A gesture glove has to command household appliances through their infrared receivers. Please choose the light source for the front of its hand case.

It sits in a round recess in the case's outer wall, 5.9 mm across and 1 mm deep. Take the recess floor as datum. Behind it a 4.6 mm hole passes the remaining 0.6 mm of wall, and two insulated wires wait inside. In front, the little finger's slack lead loops past about 9.5 mm from the datum, and the light must end short of it. The light must point straight ahead, away from the wall. Supply: 20 mA, switched by the controller. Use is indoors, on the hand. We build ten gloves a year.

Household remote receivers mostly work near 940 nm, so a standard clear 5 mm infrared LED does the job, and at ten a year it is bought. Its body is epoxy cast round the chip and legs.

The rim, 5.8 mm across and 1 mm thick, fills the recess with 0.05 mm of play all round and ends flush with the wall. The 5 mm body then stands 7.6 mm out, with a round nose that throws the light forward. Its tip, 8.6 mm from the datum, ends about 0.9 mm short of the little finger's lead.

The two legs are 0.5 mm square at 2.54 mm pitch, so they pass the 4.6 mm hole together. I crop them to 2.2 mm, which leaves 1.6 mm inside the wall for soldering.

The model, in build123d:

```python
"""Lamp."""

from build123d import *

PITCH = 2.54
LAMP_D = 5
LAMP_L = 8.6
LAMP_RIM = (5.8, 1)
LAMP_LEGS = 2.2
LEG_W = 0.5
LOW = (Align.CENTER, Align.CENTER, Align.MIN)
HIGH = (Align.CENTER, Align.CENTER, Align.MAX)

with BuildPart() as led:
    Cylinder(LAMP_D / 2, LAMP_L, align=LOW)
    fillet(led.faces().sort_by(Axis.Z)[-1].edges(), LAMP_D / 2 - 0.1)
    Cylinder(LAMP_RIM[0] / 2, LAMP_RIM[1], align=LOW)
    with GridLocations(0, PITCH, 1, 2):
        Box(LEG_W, LEG_W, LAMP_LEGS, align=HIGH)

result = led.part
```
